The upper arm of a bomb-disposal robot is a tube of 36 mm bore with the shoulder motor in its lower end. This part carries a motor-driver board behind that motor and draws off its heat. Distances run along the tube from the end face of the motor mount. Up is the way the board faces; on the robot this lies level, along the shoulder's axis.

- Mount: two M2 threads in the end face, on radius 15.5 mm, each 30° below the horizontal.
- Motor and brake: 26 mm across, up to 76 mm; encoder: 24 mm across, up to 84 mm.
- Board: 108 x 22 mm, its underside 8 mm below the tube's axis, with screw holes for M2 on its centre line at 99.5, 150 and 200.5 mm.
- Two hot chips: 19.5 mm each side of the board's middle and both 5.5 mm to the right of its centre line, seen from the mount, each with a 1 mm gap pad below.
- Wires pass above and beside the board.
- 40 a year.

The board needs a long, flat carrier that conducts heat and fits a round bore. I saw it from 35 mm aluminium bar, which leaves 0.5 mm a side in the tube, and mill away the upper part.

What remains is a segment 6 mm deep under the board. Beside the motor it is milled down to 3.9 mm, which clears the 26 mm case by 0.6 mm. At the mount it ends in a 4 mm foot with a 26.6 mm opening for the motor and two 2.2 mm holes for the M2 screws.

Three posts, 3.5 mm high and tapped M2, hold the board. Two 8 mm bosses stop 1 mm below it, so the gap pads fill the space and the heat spreads along the bar. The sled is 204 mm long and fixed at one end only. If it sags or shakes toward the tube's wall, this supports it after 0.5 mm. Away from that wall only the 3.9 mm section holds the free end: with about 55 g of bar and board beyond the motor, each g of shock moves the end by 0.2 mm and stresses the bar by 3 MPa, of the 240 that 6061-T6 bears.

The part in CadQuery (millimetres):

```python
"""Driver sled. Screwed to the shoulder's motor mount; it carries the driver board and spreads the heat of its two hot chips (BRIDGES) along the tube.

X runs along the tube's axis, with the mount's end face at x = -78; Z points up, from the bar to the board.
"""

import math
import cadquery as cq


def ring(radius, angles):
    """Points on a bolt circle about Z."""
    return [(radius * math.cos(math.radians(a)), radius * math.sin(math.radians(a))) for a in angles]


PITCH = {2: 0.4, 2.5: 0.45, 3: 0.5, 4: 0.7, 5: 0.8, 6: 1}
DRIVER_L = 108
DRIVER_HOLES = [(x, 0) for x in (-50.5, 0, 50.5)]
BRIDGES, HEAT_PAD_T, HEAT_BOSS_D = [(s * 19.5, -5.5) for s in (-1, 1)], 1, 8
CARRIER_DROP, CARRIER_MID = 8, 72
SLED_D, SLED_FOOT, SLED_SCREW_R, SLED_ANGLES = 35, 4, 15.5, (30, 150)
MOTOR_AT = 53
SPIGOT_END = 61


def tapped(m, depth):
    """Threads at their major diameter; a blind one is drilled three pitches deeper."""
    pitch = PITCH[m]
    core, low = (m - pitch) / 2, -depth - 3 * pitch
    outline = [(0, 0), (m / 2, 0), (m / 2, -depth), (core, -depth), (core, low), (0, low - 0.6 * core)]
    return cq.Workplane("XZ").polyline(outline).close().revolve(360, (0, 0, 0), (0, 1, 0))


SHOULDER_MOTOR_L = 68
BRAKE_L = 16
SHOULDER_ENCODER = MOTOR_AT + SHOULDER_MOTOR_L + BRAKE_L

start, end, floor = SPIGOT_END - SHOULDER_ENCODER - 2, CARRIER_MID + DRIVER_L / 2, -CARRIER_DROP - 3.5
foot = cq.Workplane("YZ", origin=(start, 0, 0))
deck = cq.Workplane("XY", origin=(CARRIER_MID, 0, floor))

sled = foot.circle(SLED_D / 2).extrude(end - start)
for x0, x1, z in ((start - 1, end, -3), (start + SLED_FOOT, end, floor), (start + SLED_FOOT, 10, -13.6)):
    sled = sled.cut(cq.Workplane("XY", origin=(x0, 0, z)).box(x1 - x0, 40, 40, centered=(False, True, False)))
sled = sled.cut(foot.circle(26.6 / 2).extrude(SLED_FOOT))

sled = sled.union(deck.pushPoints(DRIVER_HOLES).circle(5 / 2).extrude(-CARRIER_DROP - floor))
sled = sled.union(deck.pushPoints(BRIDGES).circle(HEAT_BOSS_D / 2).extrude(-CARRIER_DROP - HEAT_PAD_T - floor))

thread = tapped(2, 5.5)
for x, y in DRIVER_HOLES:
    sled = sled.cut(thread.translate((CARRIER_MID + x, y, -CARRIER_DROP)))

screws = [(u, -v) for u, v in ring(SLED_SCREW_R, SLED_ANGLES)]
sled = sled.cut(foot.pushPoints(screws).circle(2.2 / 2).extrude(SLED_FOOT))

result = sled
```
